A toy drone shows two soft white lights at its nose. The lens fills a window in the body, spreads the light and carries the lamp. Datum: centre of the window, on the body's outer face, depth measured inward.

1. Window: 11.2 × 6.4 mm with 2.6 mm corners, in a wall about 0.95 mm thick. It is split level between two body halves; the lens is dropped in before they close.
2. Body ribs 6 mm wide stand behind the window at 2.5 mm depth. They end 3.1 mm above and below the centre.
3. Lamp: 3 mm round LED, 5.2 mm long, with a 3.8 mm flange 1 mm thick at its rear. It is glued into the lens.
4. The lens must stay in without glue or screws, and the lamp shouldn't show as a bright dot.
5. Knocks on the nose are usual.
6. Volume: 400,000 a year.

The lens must scatter light and survive knocks, so it is injection moulded in opal polycarbonate.

The visible plug is 11 × 6.2 mm, which leaves 0.1 mm all round in the window, and is 1.3 mm thick. Behind it a tab 6 mm wide and 8 mm high reaches past the window above and below. It is 1.1 mm thick and ends at 2.4 mm depth, 0.1 mm short of the ribs. Once the body closes, the lens can move neither in nor out far enough to escape.

A 5.2 mm round socket runs back between the ribs to 5.4 mm depth. Its 3.1 mm bore takes the lamp, whose flange stops on the socket's end. The bore's floor is 1.1 mm behind the face, so the opal plastic lies between the lamp's tip and the eye. Over the bore's 4.3 mm depth the polycarbonate would drag on a straight core pin, so it has 0.6° of draft, from 3.1 mm at the floor to 3.2 mm at the mouth. The gate sits on the tab's edge, where the body hides its mark.

The model, in CadQuery:

```python
"""Headlight lens. Its outer face at z = 0, the lamp's socket behind."""

import math
import cadquery as cq

RIB_DRAFT = 0.6
LEAD_IN = 0.3
PLAY = 0.1  # on the bore's diameter at its floor, over the lamp's
LENS_SIZE = (11, 6.2)
LENS_R = 2.5
LENS_PLUG = 1.3
LENS_TAB, LENS_TAB_T, LENS_SOCKET_D, LENS_DEPTH = (6, 8), 1.1, 5.2, 5.4
LED_D = 3


def tan(degrees):
    return math.tan(math.radians(degrees))


def boss(at, d, root, tip, angle=RIB_DRAFT):
    """A drafted round boss or core pin, d across at its tip."""
    length = abs(tip - root)
    return cq.Solid.makeCone(
        d / 2 + length * tan(angle), d / 2, length, cq.Vector(*at, root), cq.Vector(0, 0, tip - root)
    )


def lead_in(at, d, mouth, way, size=LEAD_IN):
    """The chamfer at the mouth of a hole that runs up (way = 1) or down (-1)."""
    return cq.Solid.makeCone(d / 2 + size, d / 2 - 0.2, size + 0.2, cq.Vector(*at, mouth), cq.Vector(0, 0, way))


plug = cq.Workplane("XY").rect(*LENS_SIZE).extrude(LENS_PLUG).edges("|Z").fillet(LENS_R)
tab = (
    cq.Workplane("XY", origin=(0, 0, LENS_PLUG))
    .rect(*LENS_TAB)
    .extrude(LENS_TAB_T)
    .edges("|Z")
    .fillet(1)
)

lens = (
    plug.union(tab)
    .union(cq.Workplane(obj=boss((0, 0), LENS_SOCKET_D, LENS_PLUG + LENS_TAB_T, LENS_DEPTH, 1)))
    .cut(cq.Workplane(obj=boss((0, 0), LED_D + PLAY, LENS_DEPTH, LENS_TAB_T)))
    .cut(cq.Workplane(obj=lead_in((0, 0), LED_D + PLAY, LENS_DEPTH, -1, LEAD_IN / 2)))
)

result = lens
```
